Design the cover for a small camera quadcopter; it also carries the camera. Take the seat plane on the frame as z 0, with y forward from the middle of the rotors. The frame offers four sockets, 2.6 mm wide and 1 mm deep, over 1.6 mm through holes at (±22.9, 0) and (±8.5, 40.7), reached from below; the heads of the 6 mm screws bear at z -2.5. The camera is 18.5 mm wide, with M2 threads on a cross axis at y 29.3, z 8. Its 12.8 mm lens reaches 13 mm ahead and must tilt 10 to 30° up.

Blades sweep 20 mm round (±32, ±23), up to z 1.7. Inside, a 26 mm square recorder turned 45° about y -1.5 reaches z 12.3; with the transmitter below, it gives off about 3 W. Its micro SD card, 11 mm wide and 1 mm thick at the grip, leaves through the left rear flank at z 9.2. A 4.8 mm aerial rises at y -26.3. Behind y -3, the flight board's dampers and leads crowd the cover's edge up to z 3, and a tied receiver lies under the tail, up to z 3.4. Knocks reach 100 g, and 10,000 are needed yearly.

A cover that is knocked about and also clamps a camera should bend, not crack. It is injection moulded in polypropylene with a 1 mm wall.

The sides follow a 21.6 mm arc round the front motors, 1.6 mm outside the blade tips. The cheeks stand 18.5 mm apart, with a 0.65 mm pad under each camera screw; tightening draws them against the case. The pads run down to the seat, where they leave 1.2 mm to the blade tips. The lens opening ends in a lip that stops the tilt at 35°.

The wing tips and nose prongs are solid, to take tapping screws from below. A 2.4 mm spigot round each hole locates the cover in its socket. A scoop leads air into a window ahead of the recorder, and two vents open above it.

The card slot has a 1.8 x 12 mm throat, leaving 0.4 mm above and below the card's grip, and flares outward for a fingertip. It needs one mould slide, and the two camera holes need one each. Everything else draws straight. The aerial passes through a 5.3 mm hole.

CAD program (build123d, mm):

```python
"""Canopy. The frame's seat plane is z 20 here, so all heights are 20 more than the brief's."""

import math
from functools import cache
from build123d import *

DRAFT = 1
LEAN = math.tan(math.radians(DRAFT))
BOTTOM = (Align.CENTER, Align.CENTER, Align.MIN)
TOP = (Align.CENTER, Align.CENTER, Align.MAX)
MOTOR_Y = 23
RING_Z = 15.5
RING_TOP = 20
MARK_D = 2.8
MARK_DEPTH = 0.1
CANOPY_SCREWS = [(22.9, 0), (8.5, 40.7)]
SCREW_PILOT = 1.1
SCREW_WELL_H = 2
SCREW_L = 6
PILOT_D = 2.4
PILOT_H = 0.8
PILOT_TAPER = 0.15
STACK_Y = -1.5
RECORDER_Z = 30
CARD_DROP = 0.3
CARD_RIDGE = (1.5, 1)  # micro SD grip ridge: its length, and the card's thickness there
WALL, EDGE_R, TAIL_R = 1, 1.2, 0.8
CHEEK_GAP = 18.5  # camera mount
WING_X, WING_ARC = 25.2, 21.6
NOSE_TIP = [(8.1, 43.7), (6.2, 41.8)]
NOSE_CORNER_Y, TAIL_Y = 42.6, -37.2
FLANK = [(5.3, TAIL_Y), (6.1, -27.4), (7.8, -20.2), (11.2, -13.6), (15.8, -7.8), (20.7, -4.1), (WING_X, -2.3)]
ROOF = [(-42, 27.8), (-26, 32.1), (-15, 34.9), (0, 37.3), (12, 38.4), (22, 38.7), (30, 37.9), (36, 34.8), (40, 30.6), (45, 23)]  # (y, z)
DROP = [(0, 0), (5, 0.15), (10, 0.8), (17, 3.3), (21, 7.6), (27, 15)]  # (x, fall below the roof)
RIM = [(-2.5, RING_TOP), (-3.5, 23), (-12.5, 23.6), (-20, 25), (-45, 25.6)]  # the skirt lifts clear of the flight board, its dampers and the leads
RIDGE_X, RIDGE_W, RIDGE_H, RIDGE_Y = 9.1, 1.7, 0.9, (-15, 41.5)
NOSE_RIB_X, NOSE_RIB_W, NOSE_RIB_H, NOSE_RIB_Y = 7.6, 1.1, 0.6, (27, 39.5)
LENS_CUT, LENS_CUT_Y = (6.6, 7.5), 37.8
WINDOW = [(6, 24.2), (2.9, 20.3)]
SCOOP, SCOOP_DEPTH = [(7.1, 24.2), (2.5, 15)], 1.5
VENT = [(1.8, 8.3), (6.45, 3.7), (5, -13.7), (1.7, -10.1)]
PANEL, PANEL_DEPTH = [(11.5, 9.4), (16.8, 4), (16.8, -3.8), (11.5, -9.4)], 0.25
ANTENNA_Y, ANTENNA_HOLE = -26.3, 5.3
CARD_SLOT = [(-13.7, 1.8), (-14.9, 1.85), (-16.3, 4.6), (-45, 5.6)]  # in the left flank: (x on the recorder, height), flared for a fingertip
CARD_SLOT_W, CARD_GUIDE_X, CARD_GUIDE_W = 12, -14, 16  # a boss carries the slot in to the socket's mouth
ROOF_MARKS = [(5.8, 29.3, MARK_D), (5.8, 15, MARK_D), (12.3, 4.5, MARK_D), (3.9, -16.3, MARK_D), (2.6, -30, 2)]  # on the inside: (x, y, diameter)
GROOVES_X, GROOVE_W, GROOVE_Y = (-2.6, -0.9, 0.9, 2.6), 0.8, (-36, -31.6)
CHEEK_PAD_W, CHEEK_PAD_T, CAMERA_HOLE = 7.6, 0.65, 2.2
PRONG_Y, WING_BOSS_X = 38.8, 21.3  # where the solid screw bosses begin
PIVOT_Y, PIVOT_Z = 29.3, 28
TILT_MAX = 35
LOCK_D = 11.8


def mirrored(half):
    """A closed outline from its right half."""
    return [*half, *((-x, y) for x, y in reversed(half) if x)]


def curve(rows, at):
    """The smooth curve through rows (place, value), read at one place."""
    slopes = [(rows[min(k + 1, len(rows) - 1)][1] - rows[max(k - 1, 0)][1]) / (rows[min(k + 1, len(rows) - 1)][0] - rows[max(k - 1, 0)][0]) for k in range(len(rows))]
    k = max(0, min(len(rows) - 2, sum(place <= at for place, _ in rows) - 1))
    (a, u), (b, v) = rows[k], rows[k + 1]
    t, h = (at - a) / (b - a), b - a
    return (1 + 2 * t) * (1 - t) ** 2 * u + t * (1 - t) ** 2 * h * slopes[k] + t * t * (3 - 2 * t) * v + t * t * (t - 1) * h * slopes[k + 1]


def beside(path, distance):
    """The points of a path, moved to its left, with mitred corners."""
    ways = [(Vector(b) - Vector(a)).normalized() for a, b in zip(path, path[1:])]
    moved = []
    for point, before, after in zip(path, [ways[0], *ways], [*ways, ways[-1]]):
        way = (before + after).normalized()
        moved.append(tuple(Vector(point) + Vector(-way.Y, way.X) * distance / way.dot(after))[:2])
    return moved


def face_of(points, plane=Plane.XY, radius=0):
    """A polygon on a plane, its corners rounded."""
    with BuildSketch() as sketch:
        with BuildLine():
            Polyline(*points, close=True)
        make_face()
        if radius:
            fillet(sketch.vertices(), radius)
    face = sketch.sketch.face()
    return plane * (face if face.normal_at().Z > 0 else -face)


def level(z):
    return Plane.XY.offset(z)


def across(y):
    """The plane of x and z at y."""
    return Plane.XZ.offset(-y)


STACK = Pos(0, STACK_Y) * Rot(0, 0, 45)
CARD_SLOT_Z = RECORDER_Z - CARD_DROP - CARD_RIDGE[1] / 2
CHEEK_X = CHEEK_GAP / 2 + WALL + LEAN * (PIVOT_Z - RING_TOP)  # outside, at the rim
CHEEK_PAD_X = CHEEK_GAP / 2 + WALL + CHEEK_PAD_T


def roof_z(x, y, depth=0.0):
    """The height of the canopy's top, or of a skin that lies a depth under it."""
    def top(x, y):
        return curve(ROOF, y) - curve(DROP, abs(x))
    return top(x, y) - depth * math.hypot(1, top(x + 0.5, y) - top(x - 0.5, y), top(x, y + 0.5) - top(x, y - 0.5))


@cache
def roof(depth):
    """All that lies under that skin."""
    rows = [[(x, y, roof_z(x, y, depth)) for x in range(-27, 28, 3)] for y in range(-39, 46, 4)]
    skin = Face.make_surface_from_array_of_points(rows, tol=0.01, min_deg=3, max_deg=3)
    with BuildPart() as part:
        extrude(skin, amount=30, dir=(0, 0, -1))
    return part.part


def canopy_plan(inset, z):
    """The canopy's outline at a height, moved inward."""
    inset += LEAN * (z - RING_TOP)
    cheek, tip, arc = CHEEK_X - inset, WING_X - inset, WING_ARC + inset
    flank = beside(FLANK, inset)
    flank[0], flank[-1] = (flank[0][0], TAIL_Y + inset), (tip, FLANK[-1][1] + 0.6 * inset)
    centre = CHEEK_X + WING_ARC
    wing = (tip, MOTOR_Y - math.sqrt(arc ** 2 - (centre - tip) ** 2))
    nose = [(cheek, NOSE_CORNER_Y - 0.6 * inset), *((x, y - 1.2 * inset) for x, y in NOSE_TIP)]
    with BuildSketch(level(z)) as sketch:
        with BuildLine():
            Spline(*flank)
            Line(flank[-1], wing)
            RadiusArc(wing, (cheek, MOTOR_Y), arc)
            Polyline((cheek, MOTOR_Y), *nose)
            mirror(about=Plane.YZ)
            for x, y in (flank[0], nose[-1]):
                Line((x, y), (-x, y))
        make_face()
    return sketch.sketch.face()


def scoop(depth):
    """The hollow that leads air into the window, or its skin a depth further in."""
    (front_w, front), (back_w, back) = SCOOP
    floor = Plane((0, back, roof_z(0, back) - 0.3 - depth), x_dir=(1, 0, 0), z_dir=(0, SCOOP_DEPTH - 0.4, WINDOW[1][1] - back))
    faces = []
    for z, flare in ((33, -2.2), (40, 0.6)):
        grow = flare + 1.3 * depth
        faces.append(face_of(mirrored([(front_w + grow, front), (back_w + grow * 0.7, back - depth)]), level(z)))
    with BuildPart() as part:
        loft(faces, ruled=True)
        split(bisect_by=floor)
    return part.part


@cache
def canopy_body(depth):
    """The canopy as a solid, or the room that lies a depth inside it."""
    with BuildPart() as part:
        loft([canopy_plan(depth, z) for z in (RING_TOP - 2, 41)], ruled=True)
        add(roof(depth), mode=Mode.INTERSECT)
        if depth < EDGE_R - 0.3:
            shoulders = [e for e in part.edges() if e.length > 15 and e.bounding_box().min.Z > RING_TOP and e.bounding_box().size.Y > 10]
            fillet(shoulders, EDGE_R - depth)
        if not depth:
            fillet([e for e in part.faces().sort_by(Axis.Y)[0].edges() if e.center().Z > RING_TOP], TAIL_R)
        add(scoop(depth), mode=Mode.SUBTRACT)
    return part.part


def ridge(x, width, height, span):
    """A rounded rib along the roof that sinks away at both ends."""
    count = round((span[1] - span[0]) / 2.5)
    with BuildPart() as part:
        for k in range(count + 1):
            y = span[0] + (span[1] - span[0]) * k / count
            rise = (height + 0.5) * math.sin(min(1, k / 3, (count - k) / 1.5) * math.pi / 2) - 0.5
            crest, foot = roof_z(x, y, -rise), roof_z(x, y, 1.8 - rise / 3)
            with BuildSketch(across(y)):
                with BuildLine():
                    left, right = (x - 0.45 * width, crest - 0.4 * width), (x + 0.45 * width, crest - 0.4 * width)
                    ThreePointArc(left, (x, crest), right)
                    Polyline(right, (x + width / 2, foot), (x - width / 2, foot), left)
                make_face()
        loft()
    return part.part


def under_rim(lift=0.0):
    """All that lies below the canopy's lower edge."""
    line = [(60, RING_TOP), *RIM, (-60, RIM[-1][1])]
    with BuildPart() as part:
        extrude(face_of([*((y, z + lift) for y, z in line), (-60, -5), (60, -5)], Plane.YZ), amount=60, both=True)
    return part.part


def card_slot():
    """The opening in the left flank through which the memory card is changed. Its front wall lies across the aircraft and funnels the card in."""
    with BuildPart() as part:
        for x, height in CARD_SLOT:
            with BuildSketch(Plane.YZ.offset(x)):
                with Locations((-CARD_SLOT_W / 2, CARD_SLOT_Z)):
                    RectangleRounded(CARD_SLOT_W + (CARD_SLOT[0][0] - x) * math.tan(math.radians(45 + DRAFT)), height, 0.3, align=(Align.MIN, Align.CENTER))
        loft(ruled=True)
    return STACK * part.part


def card_guide():
    """The boss inside the flank that the card's slot runs through."""
    sill = CARD_SLOT_Z - CARD_SLOT[0][1] / 2 - WALL
    with BuildPart() as part:
        for z, back in ((sill - 1.6, 1.4), (sill, 0), (40, 0)):
            lean = LEAN * (z - sill)
            with BuildSketch(level(z)):
                with Locations((CARD_GUIDE_X - back + lean, 0)):
                    Rectangle(8, CARD_GUIDE_W + 2 * lean, align=(Align.MAX, Align.CENTER))
        loft(ruled=True)
    return STACK * part.part


@cache
def make_canopy():
    with BuildPart() as room:
        add(canopy_body(WALL))
        # Screw bosses fill the wing tips and the nose prongs
        for side in (1, -1):
            extrude(face_of([(side * x, z) for x, z in ((WING_BOSS_X + 0.1, 15), (30, 15), (30, 40), (WING_BOSS_X - 0.3, 40))], Plane.XZ), amount=8, both=True, mode=Mode.SUBTRACT)
        extrude(face_of([(PRONG_Y + 0.1, 15), (50, 15), (50, 40), (PRONG_Y - 0.3, 40)], Plane.YZ), amount=12, both=True, mode=Mode.SUBTRACT)
        add(card_guide(), mode=Mode.SUBTRACT)
        # Lip that stops the lens at its highest tilt
        root = LENS_CUT_Y - LENS_CUT[1]
        stop = PIVOT_Z + (LOCK_D / 2 + (root - PIVOT_Y) * math.sin(math.radians(TILT_MAX))) / math.cos(math.radians(TILT_MAX))
        with Locations((0, root, stop)):
            Box(2.4, 2, 3, align=BOTTOM, mode=Mode.SUBTRACT)
    with BuildPart() as dents:
        with BuildSketch(level(RING_TOP)):
            add(face_of(PANEL, radius=0.5))
            mirror(about=Plane.YZ)
            with Locations(*((x, sum(GROOVE_Y) / 2) for x in GROOVES_X)):
                SlotOverall(GROOVE_Y[1] - GROOVE_Y[0], GROOVE_W, rotation=90)
        extrude(amount=22)
        add(roof(PANEL_DEPTH), mode=Mode.SUBTRACT)
    with BuildPart() as marks:
        with BuildSketch(level(RING_TOP)):
            for x, y, diameter in ROOF_MARKS:
                with Locations((x, y), (-x, y)):
                    Circle(diameter / 2)
        extrude(amount=22)
        add(roof(WALL - MARK_DEPTH), mode=Mode.INTERSECT)
    with BuildPart() as part:
        add(canopy_body(0))
        for side in (1, -1):
            add(ridge(side * RIDGE_X, RIDGE_W, RIDGE_H, RIDGE_Y))
            add(ridge(side * NOSE_RIB_X, NOSE_RIB_W, NOSE_RIB_H, NOSE_RIB_Y))
        # Pads under the camera screws
        with BuildPart():
            with BuildSketch(Plane.YZ):
                with Locations((PIVOT_Y, PIVOT_Z)):
                    Circle(CHEEK_PAD_W / 2 - 0.5)
                with Locations((PIVOT_Y, RING_TOP - 1)):
                    Rectangle(CHEEK_PAD_W, 1)
                make_hull()
            extrude(amount=CHEEK_PAD_X + 1, both=True)
            front_view = [(CHEEK_PAD_X + 0.6 * LEAN * (PIVOT_Z - z), z) for z in (RING_TOP - 3, 40)]
            extrude(face_of(mirrored(front_view), across(PIVOT_Y)), amount=CHEEK_PAD_W, both=True, mode=Mode.INTERSECT)
        add(room.part, mode=Mode.SUBTRACT)
        add(under_rim(), mode=Mode.SUBTRACT)
        add(dents.part, mode=Mode.SUBTRACT)
        add(marks.part, mode=Mode.SUBTRACT)
        add(card_slot(), mode=Mode.SUBTRACT)
        # Lens opening, window, vents and antenna hole
        for z in (RING_TOP - 1, 41):
            grow = 0.6 * LEAN * (36 - z)
            with BuildSketch(level(z)):
                with Locations((0, LENS_CUT_Y)):
                    Ellipse(LENS_CUT[0] + grow, LENS_CUT[1] + grow)
                    Rectangle(2 * (LENS_CUT[0] + grow), 10, align=(Align.CENTER, Align.MIN))
        loft(ruled=True, mode=Mode.SUBTRACT)
        with BuildSketch(level(RING_TOP + 6)):
            add(face_of(VENT, radius=0.6))
            mirror(about=Plane.YZ)
            add(face_of(mirrored([(WINDOW[0][0], WINDOW[0][1] + 0.2), WINDOW[1]]), radius=0.4))
            with Locations((0, ANTENNA_Y)):
                Circle(ANTENNA_HOLE / 2)
        extrude(amount=16, mode=Mode.SUBTRACT)
        with Locations((0, PIVOT_Y, PIVOT_Z)):
            Cylinder(CAMERA_HOLE / 2, 30, rotation=(0, 90, 0), mode=Mode.SUBTRACT)
        with Locations(*((side * x, y, RING_TOP) for x, y in CANOPY_SCREWS for side in (1, -1))):
            Cone(PILOT_D / 2 - PILOT_TAPER, PILOT_D / 2, PILOT_H, align=TOP)
        with Locations(*((side * x, y, RING_Z + SCREW_WELL_H) for x, y in CANOPY_SCREWS for side in (1, -1))):
            Cylinder(SCREW_PILOT / 2, SCREW_L + 0.6, align=BOTTOM, mode=Mode.SUBTRACT)
    return part.part


result = make_canopy()
```
